Two fixed, braked castors sit under the back of a cart for 500 kg. This piece joins them to the frame. x is measured from the cart's centreline, y rearward from the castors' axle line.

- Castors at x ±225: top plates 110 wide, 140 long and 4 thick, M10 screws from below at ±40 across and ±52.5 along.
- Frame above, of 30 mm square tube with a flat underside: a cross tube from y = 8 to 38, and side tubes from x = 268 to 298 that run forward from it.
- On an uneven floor the cart stands on three wheels, which puts 180 kg on one castor.
- The customer's fitter changes castors from below, with no access to the top of this piece.
- 200 carts a year.

Changing castors from below rules out loose nuts, so the plate itself is threaded. Ten millimetres of S235 makes its eight M10 threads a full diameter deep.

The frame's cross tube runs 23 mm behind the castor's centre. 180 kg there bends the plate with 1,766 x 23 = 41 N m, and a strip as wide as the castor's plate sees about 22 N/mm2.

The plate is 580 x 140 mm. Its depth matches the castors' own plates, so they bear over their full length. It stops 8 mm inside the side tubes' outer faces, which leaves a ledge for the weld. Two openings of 100 x 90 mm between the castors take out 1.4 kg where little load passes. It is laser cut, and its edges are broken before the coat.

The part in CadQuery (millimetres):

```python
"""Cart rear plate."""

import cadquery as cq

CART_W = 600
CART_PLATE_T, CART_PLATE_WS = 10, (130, 140)
CART_CASTOR_HOLES = (105, 80)
CART_FRAME_W = CART_W - 4
CART_FIXED_X = 225

wide = CART_PLATE_WS[1]

window = (
    cq.Workplane("XY")
    .box(100, wide - 50, 4 * CART_PLATE_T)
    .edges("|Z")
    .fillet(20)
)

castor_holes = [
    (side * CART_FIXED_X + i * CART_CASTOR_HOLES[1] / 2, k * CART_CASTOR_HOLES[0] / 2)
    for side in (1, -1)
    for i in (1, -1)
    for k in (1, -1)
]

plate = (
    cq.Workplane("XY")
    .box(CART_FRAME_W - 16, wide, CART_PLATE_T, centered=(True, True, False))
    .edges("|Z")
    .fillet(6)
    .cut(window.translate((95, 0, 0)))
    .cut(window.translate((-95, 0, 0)))
    .faces(">Z")
    .workplane(origin=(0, 0, 0))
    .pushPoints(castor_holes)
    .hole(10)
)

result = plate
```
